- One of two lugs that hold the foot of a mower's lift cylinder.
- Datum: the pin's axis. The bulkhead's face is 37 mm behind it, the floor 40 mm below, the deck 334 mm above.
- Pin: 20 mm, across the machine. In one of the lugs, a 5 × 50 mm spring pin stands upright through lug and pin; it is driven out from below through a hole in the floor.
- The cylinder's eye is 30 mm wide, between the lugs. From 45 mm ahead of the pin, the cylinder is 50 mm wide; it swings between level and 20° up.
- Load: 10 kN a lug, pushing mainly backwards.
- Mud and shocks. 300 a year.

A short lug would press 10 kN into one spot of the bulkhead. I run it on as a rib, 30 mm deep, from floor to deck, so that it works as an upright beam. The deck then takes 10 × 40 / 374 = 1.1 kN. Where the lug narrows to the rib, 65 mm above the floor, the moment is about 330 Nm. On 12 × 30 mm that is 183 MPa, even without help from the bulkhead.

The lug is laser-cut from 12 mm S355. The pin bears on 20 × 12 mm, at 42 MPa. The nose ends 24 mm ahead of the pin, with a rounded upper corner, so it stays clear of the wide part of the cylinder through its swing.

Around the pin the lug's top lies 25 mm above the axis, which suits the 50 mm spring pin. Its 5 mm hole is drilled right through from the foot, so that a punch can follow it from below. Both lugs have it, so either fits.

The model, in CadQuery:

```python
"""Anchor lug."""

import cadquery as cq

SPRING_PIN = (5, 50)
FLOOR_T = 6
DECK_Z = 494
REAR_WALL_Y, REAR_WALL_TOP = 2060, 472  # it parts the cold air from the engine bay
FLOOR_PATH = [(REAR_WALL_Y, REAR_WALL_TOP), (REAR_WALL_Y, 170), (2010, 114), (985, 114)]
FLOOR_Z = FLOOR_PATH[-1][1] + FLOOR_T
BULKHEAD_Y = 1196
EYE_LUG_T = 12
EYE_LUG_REACH = 37
CLEVIS_D = 20
LIFT_BASE = (BULKHEAD_Y - EYE_LUG_REACH, 160)
ANCHOR_RIB = 30  # the barrel's lugs run up the bulkhead from floor to deck


def anchor_lug_blank():
    """Its hole is the origin; it stands on the floor and reaches the deck."""
    foot, head, edge = FLOOR_Z - LIFT_BASE[1], DECK_Z - LIFT_BASE[1], EYE_LUG_REACH - ANCHOR_RIB
    shoulder = SPRING_PIN[1] / 2
    return (
        cq.Workplane("YZ")
        .polyline([(EYE_LUG_REACH, foot), (EYE_LUG_REACH, head), (edge, head), (edge, shoulder), (-24, shoulder), (-24, foot)])
        .close()
        .moveTo(0, 0)
        .circle((CLEVIS_D + 0.3) / 2)
        .extrude(EYE_LUG_T / 2, both=True)
        .edges(cq.selectors.NearestToPointSelector((0, edge, shoulder)))
        .fillet(3)
        .edges(cq.selectors.NearestToPointSelector((0, -24, shoulder)))
        .fillet(20)
    )


foot = FLOOR_Z - LIFT_BASE[1]
pin_bore = cq.Workplane("XY", origin=(0, 0, foot)).circle(SPRING_PIN[0] / 2).extrude(SPRING_PIN[1] - foot)

result = anchor_lug_blank().cut(pin_bore)
```
